This piece anchors a hinge's two links in a narrow aluminium door frame.

Datum: the screw line and the screw faces; x toward the glass, z out of the frame.
- Frame: outer edge at x -11.9, inner edge at x 7.1 or beyond. Routed opening up to 42 mm long and 14 mm deep, open toward the glass, with 3 mm of frame left outside.
- Two countersunk ST3.5 tapping screws, 28 mm apart.
- Outer link, 10.4 mm wide, spreading to 11.7 mm between about 9 and 11 mm from its studs: on two separate studs at (-0.7, -4.9), shanks 2.2 mm, riveted from outside. Shut to its limit, its back lies 5.2 mm below them and slopes 13.6° down toward the glass.
- Inner link, 7.4 mm wide: on a 2.4 mm through rivet at (-4.9, -0.6), 14 mm between heads. Its eye has 2.25 mm radius.
- Closing stop: ISO 2338 pin, 2.5 x 14 mm, at (-4.7, -7.6).
- Opening stop: the outer link lands at z 0.5, between x -8.2 and -6.3, with about 1,100 N.
- 500,000 a year, kitchen damp.

Pivots, stops, screw wings and a pocket for the folded links all fall within 15.6 mm of width. Zinc die casting gives that in one piece, with about 1° of draft and two side slides for the cross holes. Nickel plating follows.

The pocket is open toward the glass. Its floor slopes with the shut outer link and clears it by about 0.2 mm; the wall under it is about 0.7 mm, which keeps the depth to 12.1 mm. Two pillars guide the inner link's eye, and their tops are the opening stop. The outer link presses there on strips only 1.2 mm wide, so bedding-in has to be measured.

The stop pin's seat is reamed through both walls for a press fit. Flat seats beside the pillars give the through rivet its 14 mm and take a 3.5 mm riveting snap.

Openings run lengthwise through both wings, so that a tool reaches the studs. The 2.9 mm screw holes break into them and lose thread there, so pull-out needs a test. A lip 37 mm long runs along the glass side.

The model, in CadQuery:

```python
"""Boss."""

import math
import cadquery as cq


def polar(length, angle):
    return cq.Vector(length * math.cos(math.radians(angle)), length * math.sin(math.radians(angle)))


def bearing(way):
    return math.degrees(math.atan2(way.y, way.x))


def eye(before, centre, radius, after):
    """The corners that lead from one corner anticlockwise round a circle to the next."""
    p, q = cq.Vector(*before[:2]) - centre, cq.Vector(*after[:2]) - centre
    start = bearing(p) + math.degrees(math.acos(radius / p.Length))
    step = (bearing(q) - math.degrees(math.acos(radius / q.Length)) - start) % 360 / 2
    tips = [centre + polar(radius / math.cos(math.radians(step / 2)), start + k * step) for k in (0.5, 1.5)]
    return [before, *[(tip.x, tip.y, radius) for tip in tips], after]


def both_sides(half):
    """The corners of a half outline, with their mirror image across the x axis."""
    return [*half, *[(x, -y, *radius) for x, y, *radius in half[::-1]]]


RIVET_HOLE = 2.5
HALF = 7
OUTER_PIN, INNER_PIN = (-0.7, -4.9), (-4.9, -0.6)  # they throw the door 18 mm forward, clear of the cabinet's edge
STOP_PIN = (-4.7, -7.6)
STOP_HOLE = 2.48
DIMPLE, DIMPLE_D, DIMPLE_DEPTH = (-6.7, -4), 1.4, 0.4
CHEEK_HALF, WING_HALF, LIP_HALF, PARTING, DRAFT = 8.8, 16.6, 18.5, -1, 1
BOSS_FRONT, BOSS_END, LIP_X = -8.5, 7.1, 5.4
RIM_Z, CREST_Z, LIP_BOTTOM, CHEEK_BOTTOM, BOSS_BOTTOM = 1, 1.9, -8.4, -9.9, -10.2
POCKET_HALF, POCKET_X, POCKET_Z, FLARE_X, FLARE_HALF = 5.3, -7.2, -9, 3.2, 6.4  # the pocket's floor
PILLAR_X, PILLAR_Y, PAD_Z = -6.3, 3.7, 0.5  # two pillars guide the inner link's eye, and their tops are the opening stop
NICHE_X = -7.35  # the wall between the pillars stands back, so that its rounded corners clear the eye
WELL_SIDE = [(-3.9, -7.5), (-1.25, -10.3, 1.5), (BOSS_END + 2, -12.8), (BOSS_END + 2, -7.5)]  # for the shut link
KEEL_HALF, KEEL_SIDE = 6.35, [(-4.3, -8.3), (-1.6, -10.95, 2.2), (3.3, -12.1), (3.5, -8.3)]  # the well's floor
SILL_Z, MOUTH_HALF, MOUTH_Z, ROOT_R = -0.35, 6.7, 1.2, 0.35
FIXING_PITCH, SINK_D = 28, 5
FIXING_D = 2.9  # core hole for an ST3.5 tapping screw through the frame's wall
BODY_SIDE = [(BOSS_FRONT, PARTING), (BOSS_FRONT + 0.15, -9.7, 1.3), (-3, -9.7, 1), (-1.8, BOSS_BOTTOM, 1), (BOSS_END - 0.16, BOSS_BOTTOM, 0.5),
             (BOSS_END, PARTING), (BOSS_END, RIM_Z), (POCKET_X, RIM_Z), (BOSS_FRONT, 0)]
CHEEK_SIDE = [(BOSS_FRONT, PARTING), (BOSS_FRONT, -1.9), (POCKET_X, -2.2, 1.5), (-2.7, -6.9), (-2.6, -9.3, 0.5), (-1.8, CHEEK_BOTTOM, 0.5),
              (BOSS_END - 0.155, CHEEK_BOTTOM, 0.5), (BOSS_END, PARTING), (BOSS_END, RIM_Z), (-1.8, RIM_Z), (-2.1, CREST_Z, 0.3),
              (POCKET_X, CREST_Z, 0.8), (BOSS_FRONT, 0)]
WING_SIDE = [(-4, 0), (-4, -7.8), (2.3, -7.8, 0.3), (2.45, -1.8, 0.3), (LIP_X + 0.3, -1.8), (LIP_X + 0.3, -0.8),
             (4.7, -0.8), (4.6, -0.5), (3.2, -0.5), (3, 0)]
THROAT, THROAT_R, THROAT_REACH = cq.Vector(-0.9, -4.7), 1.95, 24
THROAT_SIDE = [(-10, -11), (-3.2, -11), (-3.5, -6.9, 0.6), *eye((-2.5, -6.3, 1), THROAT, THROAT_R, (-3, -1.3, 0.5)), (-3, 1.5, 0.3), (-10, 1.5)]
SEAT_SIDE = [(-6.75, 1.25, 1.8), (-6.75, -1.35, 1.8), (-3.05, -5.5, 0.4), (-3.05, 1.25, 0.5)]  # takes a 3.5 mm snap for the inner rivet


def pocket_wall(z):
    return POCKET_HALF + (z - POCKET_Z) * math.tan(math.radians(DRAFT))


STUD_HOLE = 2.3
LINK_HALF = 5.85


def outline(plane, corners):
    """A closed wire on a workplane through corners (x, y) or (x, y, radius)."""
    points, path = [cq.Vector(*c[:2]) for c in corners], []
    for k, (at, corner) in enumerate(zip(points, corners)):
        if corner[2:]:
            radius = corner[2]
            back, on = (points[k - 1] - at).normalized(), (points[(k + 1) % len(points)] - at).normalized()
            angle = back.getAngle(on) / 2
            reach = radius / math.tan(angle)
            middle = at + (back + on).normalized() * (radius / math.sin(angle) - radius)
            path.append((at + back * reach, middle, at + on * reach))
        else:
            path.append((at, at, at))
    last = path[-1][2]
    wire = plane.moveTo(last.x, last.y)
    for start, middle, end in path:
        if (start - last).Length > 1e-5:
            wire = wire.lineTo(start.x, start.y)
        if (end - start).Length > 1e-5:
            wire = wire.threePointArc((middle.x, middle.y), (end.x, end.y))
        last = end
    return wire.close()


def tapered(profile, amount, taper):
    """A closed wire drawn out along its workplane's normal, narrowing by the taper angle."""
    wire = profile.val()
    end = wire.offset2D(-abs(amount) * math.tan(math.radians(taper)), "intersection")[0]
    end = end.translate(profile.plane.zDir * amount)
    return cq.Workplane(obj=cq.Solid.makeLoft([wire, end], True))


def flanges(corners, half, thickness):
    plane = cq.Workplane("XZ", origin=(0, half, 0))
    return outline(plane, corners).extrude(thickness).mirror("XZ", union=True)


def across(corners, half):
    return outline(cq.Workplane("XZ"), corners).extrude(half, both=True)


def cross_holes(points, diameter):
    return cq.Workplane("XZ").pushPoints(points).circle(diameter / 2).extrude(CHEEK_HALF, both=True)


def drafted(corners, half):
    """A side view drawn out to both sides, its ends leaning in below the parting."""
    lean = 12 * math.tan(math.radians(DRAFT))
    end = [(half - lean, PARTING - 12), (half, PARTING), (half, 3)]
    envelope = cq.Workplane("YZ").polyline([*end, *[(-y, z) for y, z in end[::-1]]]).close().extrude(12, both=True)
    return across(corners, half).intersect(envelope)


def rounded_trough(corners, half, radius):
    """A side view drawn out to both sides, with its lower side edges rounded."""
    def lower_side(edge):
        centre = edge.Center()
        return abs(centre.y) > 1 and centre.x < corners[-1][0] - 1 and centre.z < corners[0][1] - 0.1

    return drafted(corners, half).edges().filter(lower_side).fillet(radius)


def boss_pocket():
    """The room for the links, open toward the glass."""
    side = [(NICHE_X, PILLAR_Y, 0.35), (PILLAR_X, PILLAR_Y, 0.35), (PILLAR_X, POCKET_HALF, 0.35), (FLARE_X, POCKET_HALF, 1),
            (FLARE_X + 1.2, FLARE_HALF, 1), (BOSS_END + 2, FLARE_HALF)]
    pads = [(PILLAR_Y + 0.15, SILL_Z), (PILLAR_Y + 0.2, PAD_Z), (LINK_HALF - 0.1, PAD_Z), (LINK_HALF, 3)]
    mouth = [(POCKET_HALF, MOUTH_Z), (MOUTH_HALF, CREST_Z), (MOUTH_HALF, 3)]
    floor = outline(cq.Workplane("XY", origin=(0, 0, POCKET_Z)), both_sides(side))
    pocket = tapered(floor, 14, -DRAFT).union(rounded_trough(WELL_SIDE, pocket_wall(PARTING), 1))
    for half, start in ((pads, PILLAR_X), (mouth, 0)):
        pocket = pocket.union(
            cq.Workplane("YZ", origin=(start, 0, 0))
            .polyline([*half, *[(-y, z) for y, z in half[::-1]]])
            .close()
            .extrude(BOSS_FRONT - 1.5 - start)
        )
    return pocket


def boss_throat():
    """The opening through the wing on +y."""
    return tapered(outline(cq.Workplane("XZ", origin=(0, HALF, 0)), THROAT_SIDE), HALF - THROAT_REACH, -1.2)


def cheek_root(edge):
    """Whether an edge is one where the wing or the lip meets a cheek, behind the throat's centre."""
    centre = edge.Center()
    return (
        all(abs(abs(end.Y) - CHEEK_HALF) < 0.2 for end in edge.Vertices())
        and THROAT.x < centre.x < BOSS_END - 0.3
        and LIP_BOTTOM - 0.1 < centre.z < RIM_Z - 0.1
    )


reamed = True

throats = boss_throat().mirror("XZ", union=True)

lip_outline = outline(
    cq.Workplane("XY", origin=(0, 0, PARTING)),
    both_sides([(LIP_X, -LIP_HALF, 1.2), (BOSS_END, -LIP_HALF)]),
)
lip = tapered(lip_outline, LIP_BOTTOM - PARTING, DRAFT).union(lip_outline.extrude(RIM_Z - PARTING))

boss = drafted(WING_SIDE, WING_HALF).cut(throats)
boss = boss.union(
    across(BODY_SIDE, HALF)
    .add(drafted(CHEEK_SIDE, CHEEK_HALF))
    .add(rounded_trough(KEEL_SIDE, KEEL_HALF, 1.4))
    .add(lip)
)
boss = boss.edges().filter(cheek_root).fillet(ROOT_R)
boss = boss.cut(flanges(SEAT_SIDE, HALF + 3, 3)).cut(boss_pocket())
boss = (
    boss.copyWorkplane(cq.Workplane("XY"))
    .rarray(1, FIXING_PITCH, 1, 2)
    .cskHole(FIXING_D, SINK_D, 90)
)
dimples = (
    cq.Workplane("XZ", origin=(0, HALF, 0))
    .pushPoints([DIMPLE])
    .circle(DIMPLE_D / 2)
    .extrude(DIMPLE_DEPTH)
    .mirror("XZ", union=True)
)
boss = boss.cut(dimples)
boss = boss.cut(cross_holes([INNER_PIN], RIVET_HOLE)).cut(cross_holes([OUTER_PIN], STUD_HOLE))
if reamed:
    boss = boss.cut(cross_holes([STOP_PIN], STOP_HOLE))

result = boss
```
